- A catch wheel on a robot joint's motor shaft: when power fails, two pins rise into it and stop the shaft.
- Heights are from the brake's floor.
- Pins: 4 mm across, opposite each other on a 40 mm circle. Their tips stand at 7.2 mm released and 9.7 mm engaged. Both should carry load.
- Shaft: 28 mm seat above a 31 mm shoulder at 4.8 mm, with a tolerance ring from 5.5 to 9.5 mm that slips at 4 to 7 N m; a retaining ring sits at 10.3 mm.
- A plate with a 33 mm bore rises to 6.7 mm round the shaft; guide pins on the 40 mm circle end at 7.5 mm.
- An encoder ring turns above, from 12 mm.
- The pins may strike at up to 3,000 rpm.
- 3,000 a year.

Pins that strike steel at speed would soon dent a soft edge, so the ratchet is C45, turned, milled to its outline and hardened; the bore is ground afterwards.

There are four lobes. An even number puts them in opposite pairs, so both pins meet a lobe together and the shaft isn't pushed sideways. Four also leave wide gaps for the pins to rise into; the price is up to 90° of free turn.

The lobed disc is 2 mm thick, from 8.3 to 10.3 mm. Released pins clear it by 1.1 mm and engaged ones overlap it by 1.4 mm. At 7 N m each lobe takes 7 / (2 × 0.02) = 175 N, about 30 MPa in bending at its root, which has a 3 mm fillet.

A 2 mm disc is too short for the tolerance ring, so a hub with a 1.7 mm wall runs down to 4.8 mm. It passes inside the rising plate with 0.8 mm to spare.

The part in CadQuery (millimetres):

```python
"""Large brake ratchet. Its hub is pressed over the tolerance ring."""

import math
import cadquery as cq

LEAD_IN = 0.4
RATCHET_SEAT_R = 14
RATCHET_Z = 8.3
RATCHET_T = 2
RATCHET_R = 17.5
LOBE_R = 21.7
LOBES = 4
RATCHET_HUB_Z = 4.8
RATCHET_WALL = 1.7
LOBE_ROOT = 3


def edge_r(edge):
    """An upright edge's distance from the axis."""
    return math.hypot(edge.Center().x, edge.Center().y)


def ratchet_plate():
    base = cq.Workplane("XY", origin=(0, 0, RATCHET_Z))
    plate = base.circle(RATCHET_R).extrude(RATCHET_T)
    lobe = (
        base.polyline([(RATCHET_R - 2, -4), (LOBE_R - 0.1, -2), (LOBE_R - 0.1, 2), (RATCHET_R - 2, 4)])
        .close()
        .extrude(RATCHET_T)
    )
    for k in range(LOBES):
        plate = plate.union(lobe.rotate((0, 0, 0), (0, 0, 1), 45 + k * 360 / LOBES))
    plate = (
        plate.edges("|Z")
        .filter(lambda e: abs(e.Center().y) > 1 and edge_r(e) < RATCHET_R + 1)
        .fillet(LOBE_ROOT)
    )
    return plate.edges("|Z").filter(lambda e: edge_r(e) > LOBE_R - 0.5).fillet(1)


def ratchet_hub():
    bore, hub, top = RATCHET_SEAT_R, RATCHET_SEAT_R + RATCHET_WALL, RATCHET_Z + RATCHET_T
    return (
        cq.Workplane("XZ")
        .polyline([
            (bore, top),
            (bore, RATCHET_HUB_Z + LEAD_IN),
            (bore + LEAD_IN, RATCHET_HUB_Z),
            (hub, RATCHET_HUB_Z),
            (hub, top),
        ])
        .close()
        .revolve(360, (0, 0, 0), (0, 1, 0))
    )


ratchet = (
    ratchet_plate()
    .faces(">Z")
    .workplane(origin=(0, 0, 0))
    .hole(2 * RATCHET_SEAT_R)
    .union(ratchet_hub())
)

result = ratchet
```
